- Links the table under a picking arm to the sloping brace on the vehicle's left.
- Datum: the line where the brace's inner face meets the plane of the table's underside, at the table's middle along the vehicle.
- Brace: upright 4 mm sheet, rising rearward at 25.5°. M8 bolts pass it 68 mm ahead and 127 mm down, and 63 mm behind and 65 mm down.
- The brace's own inward bend begins 23 mm below the line of those bolts, measured square to the slope.
- Table: 230 mm long, with M8 bolts 40 mm inboard of the brace, 25 mm ahead and behind the middle. Its front and rear edges fold down to 37 mm below its underside; inside, these lips stand 110 mm from the middle, and their bends begin at 102 mm.
- Load: 900 N down at the table's bolts, from the arm's weight with bumps and its driving torque.
- Outdoors; three a year.

One face is upright and the other level, so a single bend does the job: an angle of 5 mm 5052, 200 mm long, with a 60 mm flange under the table. Laser and brake make it without a fixture, and the holes fix the table's height on the slope.

The load acts 37.5 mm from the middle of the upright wall. 900 × 37.5 / 833 mm³ gives 41 MPa across the bend, well below what 5052-H32 stands.

The lower edge is cut at 25.5°, parallel to the brace and 20 mm below the bolts' line. It thus stays 3 mm clear of the brace's bend, and the wall lies flat on the sheet. This leaves the wall 165 mm high in front and 69 mm behind. All four holes are 9 mm, so the table can settle before the bolts are tightened.

The model, in CadQuery:

```python
"""Left table cheek."""

from math import cos, radians, sin
import cadquery as cq

BEND_R = {1.5: 2, 2: 2, 3: 4, 4: 5, 5: 8, 6: 9, 10: 12}  # inside radius by thickness
CLEAR = {2: 2.4, 3: 3.4, 4: 4.5, 5: 5.5, 6: 6.6, 8: 9, 10: 11, 12: 13.5, 14: 15, 16: 16.5}
HALF = 375
TRUSS_FLANGE = 60
BOLT_X = 335
SLOPE = 25.5
BRACE_FOOT = (255, 715)
TABLE_BOLTS = [(985, -18), (1130, -18)]
TABLE_Y = 1220
TABLE_L = 230
TABLE_TOP = 1255
TABLE_T = 5
TABLE_SCREWS = (-25, 25)


def polar(length, angle, start=(0, 0)):
    return start[0] + length * cos(radians(angle)), start[1] + length * sin(radians(angle))


def on_brace(s, n):
    """y and z of a point given along a brace."""
    return polar(n, SLOPE + 90, polar(s, SLOPE, BRACE_FOOT))


def shifted(points, dx=0, dy=0):
    return [(x + dx, y + dy) for x, y in points]


top, half = TABLE_TOP - TABLE_T, TABLE_L / 2 - 15
edge = shifted([on_brace(s, -38) for s in (900, 1250)], -TABLE_Y, -top)

cheek = (
    cq.Workplane("XZ")
    .polyline([
        (0, -200),
        (0, 0),
        (-TRUSS_FLANGE, 0),
        (-TRUSS_FLANGE, -TABLE_T),
        (-TABLE_T, -TABLE_T),
        (-TABLE_T, -200),
    ])
    .close()
    .extrude(half, both=True)
    .edges(cq.selectors.NearestToPointSelector((0, 0, 0)))
    .fillet(BEND_R[TABLE_T] + TABLE_T)
    .edges(cq.selectors.NearestToPointSelector((-TABLE_T, 0, -TABLE_T)))
    .fillet(BEND_R[TABLE_T])
)

below_brace = (
    cq.Workplane("YZ")
    .polyline([*edge, (edge[1][0], -220), (edge[0][0], -220)])
    .close()
    .extrude(-TABLE_T)
)
brace_holes = (
    cq.Workplane("YZ")
    .pushPoints(shifted([on_brace(*p) for p in TABLE_BOLTS], -TABLE_Y, -top))
    .circle(CLEAR[8] / 2)
    .extrude(-TABLE_T)
)
table_holes = (
    cq.Workplane("XY")
    .pushPoints([(BOLT_X - HALF, y) for y in TABLE_SCREWS])
    .circle(CLEAR[8] / 2)
    .extrude(-TABLE_T)
)

result = cheek.cut(below_brace).cut(brace_holes).cut(table_holes)
```
